Job: carry a coil's turns round the end of a steel stator tooth, and keep them off the iron. Positions are radii on the tooth's centre line and heights above the stack's end, in mm.
- Tooth: 11.5 wide, from radius 35.5 to 54. A slot at radius 54, 3.2 radially by 1.7 with 0.4 corners, is there to locate the cap.
- Slot insulation stands 3 high along both flanks of the tooth.
- Coil: 51 turns of 1.06 wire, wound under tension, up to 6.1 thick over the cap. It must not slip toward the rotor or outward.
- At one end of the motor a wiring board rests on the caps, with its underside at 16.
- Keep inside a ring of 57.2 inner radius, outside the 33 radius bore, and within 15 degrees to each side.
- Potted in epoxy afterwards; up to 130 °C.
- Make 96,000 a year.

The cap is a small spool end: a saddle between two walls. It is moulded in PPS-GF40, which stays stiff at 130 °C under the wire's tension.

The saddle is as wide as the tooth, so it fits between the standing ends of the insulation. It is 5 mm high, which keeps the wire that far above the tooth's end, and its upper edges have a 2 mm radius so that the wire bends without a kink. Beside the saddle the wire comes down onto the insulation, whose standing ends leave 3 mm from wire to iron round their edge. A pocket 3 mm deep cores it out, since a solid block would sink.

The inner wall is 9.5 mm high, above the turns beside it. The outer wall is 16 mm high and carries the board. It is 25 mm wide, so its corners reach a radius of 57.0 mm, just inside the ring. Both walls are 1.6 mm thick with 1 degree of draft. Two tapered notches are cut in the outer wall's top.

A tab 2.5 mm long, with 0.06 mm of play, locates the cap in the tooth's slot until the coil ties it down.

The model, in FreeCAD:

```python
"""End cap. Sits on a tooth's end at z = 0, with a tab in its slot: a saddle as wide as the tooth, between two walls. The liners' ends nest on both sides of it."""

import math

import FreeCAD as App
import Part
from FreeCAD import Vector

DRAFT = 1
CORE_DRAFT = 2
YOKE_X = 54
TOOTH_W = 11.5
SHOE_X = 35.5
CAP_SLOT, CAP_TAB_PLAY, CAP_TAB_L = (3.2, 1.7, 0.4), 0.06, 2.5  # long, wide, corner: at the tooth's root, where the flux parts to both sides
SADDLE_H, SADDLE_R, SADDLE_POCKET, CAP_WALL = 5, 2, (15, 5.5, 3), 1.6
INNER_WALL, OUTER_WALL, PRONG_GAP = (16.6, 9.5), (25, 16), (6, 3, 4)  # wide, high; place, wide, deep


def rectangle(x, z, long, wide, radius=0):
    """A level wire around (x, 0, z), with round corners if there is a radius."""
    a, b = long / 2 - radius, wide / 2 - radius
    corners = [Vector(x + a, b, z), Vector(x - a, b, z), Vector(x - a, -b, z), Vector(x + a, -b, z)]
    if not radius:
        return Part.makePolygon(corners + corners[:1])
    arcs = [Part.makeCircle(radius, c, Vector(0, 0, 1), 90 * i, 90 * i + 90) for i, c in enumerate(corners)]
    edges = []
    for arc, following in zip(arcs, arcs[1:] + arcs[:1]):
        edges += [arc, Part.makeLine(arc.Vertexes[-1].Point, following.Vertexes[0].Point)]
    return Part.Wire(edges)


def prism(corners, x, length):
    """A prism along x from a profile through corners (y, z)."""
    points = [Vector(x, y, z) for y, z in corners]
    return Part.Face(Part.makePolygon(points + points[:1])).extrude(Vector(length, 0, 0))


flank, (long, across, sunk) = TOOTH_W / 2, SADDLE_POCKET

walls = []
for x, (wide, high) in ((SHOE_X - CAP_WALL / 2, INNER_WALL), (YOKE_X + CAP_WALL / 2, OUTER_WALL)):
    lean = 2 * high * math.tan(math.radians(DRAFT))
    walls.append(Part.makeLoft([rectangle(x, 0, CAP_WALL, wide), rectangle(x, high, CAP_WALL - lean, wide - lean)], True, True))
inner, outer = walls

place, wide, deep = PRONG_GAP
for y in (place, -place):
    notch = [(y - wide / 2, OUTER_WALL[1]), (y - wide / 4, OUTER_WALL[1] - deep), (y + wide / 4, OUTER_WALL[1] - deep), (y + wide / 2, OUTER_WALL[1])]
    outer = outer.cut(prism(notch, YOKE_X - 2 * CAP_WALL, 4 * CAP_WALL))

saddle = prism([(-flank, 0), (flank, 0), (flank - 0.05, SADDLE_H), (0.05 - flank, SADDLE_H)], SHOE_X - 0.5, YOKE_X - SHOE_X + 1)
shoulders = [e for e in saddle.Edges if e.BoundBox.ZMin > SADDLE_H - 0.01 and e.BoundBox.XLength > 1]
saddle = saddle.makeFillet(SADDLE_R, shoulders)

middle, lean = (SHOE_X + YOKE_X) / 2, sunk * math.tan(math.radians(CORE_DRAFT))
pocket = Part.makeLoft([
    rectangle(middle, SADDLE_H, long, across, 1),
    rectangle(middle, SADDLE_H - sunk, long - 2 * lean, across - 2 * lean, 1 - lean),
], True, True)

tab = Part.Face(rectangle(YOKE_X, 0, CAP_SLOT[0] - CAP_TAB_PLAY, CAP_SLOT[1] - CAP_TAB_PLAY, CAP_SLOT[2])).extrude(Vector(0, 0, -CAP_TAB_L))
tab = tab.makeChamfer(0.3, [e for e in tab.Edges if e.BoundBox.ZMax < 0.01 - CAP_TAB_L])

cap = inner.multiFuse([outer, saddle]).removeSplitter()
cap = cap.cut(pocket).fuse(tab).removeSplitter()

result = cap
Part.show(result)
```
